- Gives grip to one of two small driven wheels on a cheap floor robot; 200,000 a year.
- Wheel: plastic, 5 mm wide, with an 18 mm seat. A rib in the middle of the seat is 1.2 mm wide and 0.7 mm high.
- Rolling diameter when fitted: 22 to 23 mm.
- Load 1.3 N per wheel. Both wheels sit on one solid axle that is often swung round on the spot, so the tyre is scrubbed sideways with about 0.7 N, both ways.
- Dry hard floors with dust. It should grip at friction 0.5 or better and leave no marks.
- Put on by hand in assembly.

Sideways scrubbing is what pulls a plain band off its wheel, so the tyre has a groove, 1.2 mm wide and 0.7 deep, that lies over the wheel's rib and holds it in both directions.

Natural rubber grips well on smooth floors and stretches easily over the rib. The bore is 17.4 mm on an 18 mm seat, a stretch of 3.4 %, which replaces glue. The tyre is moulded at 22 mm and grows by about half a millimetre on the wheel.

It is 4 mm wide, so 0.5 mm of the wheel stands out on either side. The outer edges are rounded by 0.6 mm so that they do not catch when the wheel slides sideways. Under the tread 2.3 mm of rubber remains, and 1.6 over the rib. Compression moulding suits so simple a ring, and the groove strips off the core because the rubber gives.

The model, in CadQuery:

```python
"""Tyre."""

import cadquery as cq

WHEEL_D = 22
WHEEL_RIM_D = 18
TYRE_W = 4
TYRE_EDGE = 0.6
TYRE_STRETCH = 0.6
WHEEL_RIB_W, WHEEL_RIB_H = 1.2, 0.7  # lies in a groove of the tyre, and holds it both ways as the axle is swung round

tyre = (
    cq.Workplane("XY")
    .circle(WHEEL_D / 2)
    .extrude(TYRE_W)
    .edges("%CIRCLE")
    .fillet(TYRE_EDGE)
)
rim = cq.Workplane("XY").circle((WHEEL_RIM_D - TYRE_STRETCH) / 2).extrude(TYRE_W)
groove = (  # groove for the rib
    cq.Workplane("XY")
    .workplane(offset=(TYRE_W - WHEEL_RIB_W) / 2)
    .circle((WHEEL_RIM_D + 2 * WHEEL_RIB_H - TYRE_STRETCH) / 2)
    .extrude(WHEEL_RIB_W)
)

result = tyre.cut(rim).cut(groove)
```
